- Closes the service opening at the elbow end of a robot's upper arm. Behind it lie a drive board and its plugs.
- The opening is a machined bore of 88 mm. Its land is 6 mm deep, and behind the land the bore widens to 90.3 mm.
- A groove in the land, centred 3 mm from the mouth, is 2 mm wide and 90.3 mm across. It holds an O-ring of 1.5 mm section.
- Outside, the cap carries on the arm's rounded surface without a step. This surface rises up to about 35 mm above the mouth.
- It must come off for service and go back on, with no loose parts to drop into the arm.
- Dust, splashes (IP54) and passing hands; no working load.
- 300 a year.

A doubly curved surface that must match a casting is hard to fold or turn, but a mould gives it every time. I choose PC-ABS, which is tough and springy enough for a snap fit, with a 2.5 mm wall over the dome.

No screws means nothing to drop. A skirt reaches 9 mm into the bore, and two beads on opposite sides catch behind the land. Each bead stands 0.35 mm beyond the bore. On a 44 mm radius that is 0.8 % of strain at most, and less in fact, because the skirt can go oval between the beads. Their backs slope at 45 degrees, so a firm pull frees the cap. But a plain rim gives nothing to pull on: it is flush, and the dome's sides lean in by about 30 degrees at the least, so fingers slip off. The rim therefore has a notch 10 mm wide and 1.5 mm high over the middle of one bead, where a flat screwdriver levers the cap up off the casting's face. The notch lies outside the O-ring, so the seal stays whole.

The skirt passes the O-ring at about 87.8 mm. This leaves 1.24 mm for a 1.5 mm ring, a squeeze of 18 %.

The bore is round but the cap's outline is oval, and without a key only the ring's friction would hold its angle. Each degree of turn leaves a step of up to about 0.2 mm. So the cap has a key: a rib 1.5 mm thick under the dome's end toward the shoulder, 50 to 54 mm from the bore's middle, that reaches 3 mm below the rim. I ask the casting's designer for a slot in its face to take the key, 2 mm wide, 6 mm long and 4 mm deep, from 49 to 55 mm off the bore's middle. There it stays clear of the O-ring's groove. Without this slot the cap doesn't seat. With it, the key, 1.56 mm thick at the casting's face, has 0.22 mm of play there on each side, or about 0.2 degrees, and the step stays under 0.1 mm.

Skirt faces have about 1 degree of draft, and the key's sides about half a degree. The beads are undercuts, so the mould has a slide for each.

The model, in FreeCAD:

```python
"""Upper arm cap."""

import math
import FreeCAD as App
import Part
from FreeCAD import Vector

CAP_LAND = 6
CAP_WALL = 2.5
CAP_SKIRT = CAP_LAND + 3
NOTCH = (10, 1.5)  # in the rim, for a screwdriver: width and height
KEY = (50, 54, 1.5, 3)  # sets the cap's angle: its ends from the bore's middle, thickness, and reach below the rim
DRAFT = 0.02
UPPER_ARM_RIBS = [
    (75, -8, -75, -8, 75), (75, 6, -75, 6, 75), (75, 20, -75, 24, 75), (76, 34, -90, 60, 84), (82, 45, -88, 122, 88),
    (93, 51, -30, 168, 84), (114, 54, 55, 178, 74), (156, 56, 140, 176, 66), (235, 56, 235, 171, 61),
    (330, 53, 330, 167, 59), (425, 49, 425, 164, 58), (488, 45, 515, 170, 60), (519, 39, 597, 192, 64),
    (529, 32, 664, 164, 66), (532, 22, 661, 90, 64), (532, 13, 649, 36, 59), (532, 3, 648, 9, 58), (532, -8, 648, -8, 58)]
CAP_PORT = (606, 148, 62, 88)  # x, y, angle and size
ORIGIN = Vector(0, 0, 0)
Z = Vector(0, 0, 1)


def outline(points):
    points = [Vector(*p) for p in points]
    return Part.Face(Part.makePolygon(points + points[:1]))


def spin(points):
    """Revolves an (r, z) outline about the Z axis."""
    return outline([(r, 0, z) for r, z in points]).revolve(ORIGIN, Z, 360)


def blended(ribs, steps=3):
    """Ribs and their rates of change along a cubic B-spline that the given ribs control."""
    mirrored = lambda a, b: [2 * u - v for u, v in zip(a, b)]
    control = [mirrored(ribs[0], ribs[1]), *ribs, mirrored(ribs[-1], ribs[-2])]
    for i in range((len(ribs) - 1) * steps + 1):
        k = min(i // steps, len(ribs) - 2)
        t = i / steps - k
        value = ((1 - t) ** 3, 3 * t ** 3 - 6 * t * t + 4, -3 * t ** 3 + 3 * t * t + 3 * t + 1, t ** 3)
        rate = (-(1 - t) ** 2, 3 * t * t - 4 * t, -3 * t * t + 2 * t + 1, t * t)
        yield [[sum(w * rib[j] for w, rib in zip(weights, control[k:k + 4])) / 6 for j in range(5)] for weights in (value, rate)]


def make_arch(a, b, rise):
    """Half an ellipse from a to b, as a cubic spline through nine of its points."""
    step = math.pi / 8
    spread = 3 / (2 + math.cos(step))  # the inner poles lie this much further out than the points
    middle, half = (a + b) * 0.5, (a - b) * 0.5
    inner = [middle + (half * math.cos(k * step) + rise * math.sin(k * step)) * spread for k in range(1, 8)]
    poles = [a, a + rise * (step / 3), *inner, b + rise * (step / 3), b]
    curve = Part.BSplineCurve()
    curve.buildFromPolesMultsKnots(poles, [4] + [1] * 7 + [4], [float(k) for k in range(9)], False, 3)
    return curve.toShape()


def lofted(ribs, wall=0):
    """A link's smooth body, symmetric about XY; with a wall, the room inside it."""
    arches = []
    for (ax, ay, bx, by, half), (dax, day, dbx, dby, dhalf) in blended(ribs):
        a, b, run = Vector(ax, ay, 0), Vector(bx, by, 0), Vector(dax + dbx, day + dby, 0)
        inset = math.copysign(wall, run.cross(b - a).z)
        a = a + Vector(-day, dax, 0).normalize() * inset
        b = b - Vector(-dby, dbx, 0).normalize() * inset
        rise = Vector(0, 0, half - wall * math.hypot(1, 2 * dhalf / run.Length))
        arches.append(make_arch(a, b, rise))
    top = Part.makeLoft([Part.Wire([arch]) for arch in arches], False, False, False, 8).Faces[0]
    ends = [Part.Face(Part.Wire([arch, arch.mirror(ORIGIN, Z)])) for arch in (arches[0], arches[-1])]
    skin = Part.Compound([top, top.mirror(ORIGIN, Z), *ends])
    skin.sewShape()
    return Part.Solid(skin.Shells[0])


def port_plane(port):
    """z points out of the link."""
    x, y, angle, size = port
    c, s = math.cos(math.radians(angle)), math.sin(math.radians(angle))
    return App.Placement(Vector(x, y, 0), App.Rotation(Vector(-s, c, 0), Vector(0, 0, 1), Vector(c, s, 0)))


def port_reach(port):
    """The radius within which a port is faced."""
    return 0.95 * port[3] + 6


def cap_on(dome, hollow, bore):
    """A moulded cap. Its drafted skirt passes the port's O-ring, and two beads with 45 degree backs snap behind the land."""
    r, tip, top = bore / 2, -CAP_SKIRT, 60
    beads = spin([(r - 1, -CAP_LAND), (r - 0.15, -CAP_LAND), (r + 0.35, -CAP_LAND - 0.5), (r + 0.35, -CAP_LAND - 1), (r - 0.5, tip), (r - 1, tip)])
    beads = beads.common(Part.makeBox(r, 2 * bore, top, Vector(-r / 2, -bore, -top / 2)))
    skirt = spin([(r + 0.4 + DRAFT * top, top), (r + 0.4, 0), (r - 0.02, 0), (r - 0.15, -CAP_LAND), (r - 0.5, tip), (r - 1.3, tip), (r - 1.3 - DRAFT * (top - tip), top)])
    skirt = skirt.rotated(ORIGIN, Z, 90)  # puts the seam behind a bead
    skirt = skirt.fuse(beads).removeSplitter()
    skirt = skirt.common(dome.fuse(Part.makeCylinder(bore, top, Vector(0, 0, -top))))
    return dome.cut(hollow).fuse(skirt)


def dome(ribs, port, wall=0):
    """The part of a link's body that lies beyond its cap port."""
    body = lofted(ribs, wall).transformed(port_plane(port).inverse().toMatrix())
    return body.common(Part.makeCylinder(port_reach(port), 60))


def make_key():
    """A drafted rib, for a slot in the casting's face. Its sloping top ends within the dome's wall."""
    inner, outer, thickness, reach = KEY
    tip, root = thickness / 2, thickness / 2 + DRAFT / 2 * (reach + 11)
    side = outline([(inner, -thickness, -reach), (outer, -thickness, -reach), (outer, -thickness, 7.6), (inner, -thickness, 10.5)])
    section = outline([(0, -tip, -reach), (0, tip, -reach), (0, root, 11), (0, -root, 11)])
    return side.extrude(Vector(0, 2 * thickness, 0)).common(section.extrude(Vector(outer + 6, 0, 0)))


ribs = UPPER_ARM_RIBS
port = CAP_PORT
size = port[3]

cap = cap_on(dome(ribs, port), dome(ribs, port, CAP_WALL), size)
cap = cap.fuse(make_key())
# over a bead, through the dome's wall and clear of the skirt
cap = cap.cut(Part.makeBox(NOTCH[0], 10, 2 * NOTCH[1], Vector(-NOTCH[0] / 2, size / 2 + 2, -NOTCH[1])))

result = cap
Part.show(result)
```
